Design the stop that keeps a powered knee brace from pushing the knee past straight. One sits in front of each of two bellows, between an end block on the thigh and one on the calf.

- Each block offers a bar of 7 × 9 mm with 2.5 mm corners and 21 mm of free width.
- Distance between the bars' centres: 283 mm at 2° short of straight, 255 mm at 30° of bend, about 114 mm at 105°.
- It must be taut at 283 mm and out of the way at all shorter distances.
- Pull at the stop: 200 N, at every rise.
- It lies against soft bellows, so no hard edges.
- Each bellows is two cups welded mouth to mouth. A yoke, a 2.5 mm aluminium plate, holds it at the weld and reaches 38.5 mm from the weld's centre. The stop passes in front of the yoke, which can give way to the rear as the stop draws taut.
- Two hoops, 15 mm wide, are sewn to each stop. They go round the cups, 66 mm from the weld, and keep the bellows from bowing.
- 40 a year.

The bars come together by about 170 mm as the knee bends, so the stop has to go slack and fold. Webbing does that and can't hurt the bellows. Polyester is chosen because it stretches little.

The strip is 20 mm wide, which fits the bars' 21 mm, and 1 mm thick. At 200 N it carries 200 / 20 = 10 N/mm². It still gives slightly, which is why it draws taut 2° early.

Each end goes round its bar and lies back for 40 mm, room for a box stitch. Because the eyes close round the bars, the strap is sewn in place after the blocks are fitted. Its length between the eyes matches the 283 mm. At 30° of bend the surplus of 283 - 255 = 28 mm bows the middle forward, 57 mm off the line between the bars' centres and 2 mm clear of the yoke. The hoops are sewn to the straight runs, 7 mm from the ends that lie back.

The model, in OpenSCAD:

```openscad
/*
Base strap. The stop against over-straightening: polyester webbing with box-stitched eyes. It is taut 2 degrees short of the straight leg, which the 200 N of 0.6 bar then stretch it to.
Drawn at 30 degrees of bend, with the origin at the weld: x runs to the rear, y up and z across the strip. The bars' centres lie at x = 15.7, y = 127.6 and -127.6.
*/

$fn = 180;

CLOTH = 1;
EASE = 0.6;
LAP = CLOTH + EASE;
// each cup leans back from the weld along its cuff, and the lower one is turned in with the calf
MITRE = 20;
CALF_TURN = 22;
FOLD_R = 30;
CUP_LENGTH = 126;
BAR_SIZE = [7, 9];
BAR_TOP = 4;
BAR_ROUND = 2.5;
BASE_WIDTH = 20;
BASE_TAIL = 40;
BASE_BOW = [41, 20];
BASE_BEND = 6;
HOOP_AT = 66;
HOOP_WIDTH = 15;

function cup_way(way, turn) =
    [-sin(MITRE) * sin(turn), sin(MITRE) * cos(turn), way * cos(MITRE)];

BASE_KINK = 90 - acos(cup_way(1, 0) * cup_way(-1, CALF_TURN)) / 2;
BAR_Y = -FOLD_R - LAP + BAR_SIZE[0] / 2;
BAR_Z = CUP_LENGTH + BAR_TOP - BAR_SIZE[1] / 2;

function reversed(list) = [for (i = [len(list) - 1 : -1 : 0]) list[i]];
function point(p) = [p[0], p[1]];
function heading(a, b) = atan2(b[1] - a[1], b[0] - a[0]);
function normal(angle) = [-sin(angle), cos(angle)];

// Straights through the points, with an arc at each corner, shifted to the left by side.
function bent_line(points, side) =
    let (last = len(points) - 1)
    [
        point(points[0]) + side * normal(heading(points[0], points[1])),
        for (i = [1 : last - 1])
            let (
                from = heading(points[i - 1], points[i]),
                change = heading(points[i], points[i + 1]) - from,
                turn = change - 360 * round(change / 360),
                radius = points[i][2],
                leg = radius * tan(abs(turn) / 2),
                bend = sign(turn) * radius,
                centre = point(points[i]) - leg * [cos(from), sin(from)] + bend * normal(from),
                steps = ceil(abs(turn) / 360 * $fn)
            )
            for (k = [0 : steps])
                centre + (side - bend) * normal(from + turn * k / steps),
        point(points[last]) + side * normal(heading(points[last - 1], points[last]))
    ];

// A point in the middle plane of the upper (way 1) or lower cup, in the base strap's frame, with its bend radius.
function base_point(p, way) = [
    p[0] * cos(BASE_KINK) + p[1] * sin(BASE_KINK),
    way * (p[1] * cos(BASE_KINK) - p[0] * sin(BASE_KINK)),
    p[2]
];

tail = -FOLD_R - CLOTH / 2;
turn = BAR_ROUND + CLOTH / 2;
front = BAR_Y - (BAR_SIZE[0] + CLOTH) / 2;
rear = BAR_Y + (BAR_SIZE[0] + CLOTH) / 2;
low = BAR_Z - (BAR_SIZE[1] + CLOTH) / 2;
top = BAR_Z + (BAR_SIZE[1] + CLOTH) / 2;

eye = [
    [tail, low - BASE_TAIL, 0],
    [tail, low, 1.5],
    [rear, low, turn],
    [rear, top, turn],
    [front, top, turn],
    [front, HOOP_AT - HOOP_WIDTH, 50]
];

function half_way(way) = [
    for (p = eye) base_point(p, way),
    [-BASE_BOW[0], way * BASE_BOW[1], BASE_BEND]
];

// From its tail round the upper block's bar, down the cup's front and past the yoke with a bow of slack, and the same way on to the lower block.
base_way = concat(half_way(1), reversed(half_way(-1)));

module strap(way, width, thickness) {
    linear_extrude(height = width, center = true)
        polygon(concat(
            bent_line(way, thickness / 2),
            reversed(bent_line(way, -thickness / 2))
        ));
}

strap(base_way, BASE_WIDTH, CLOTH);
```
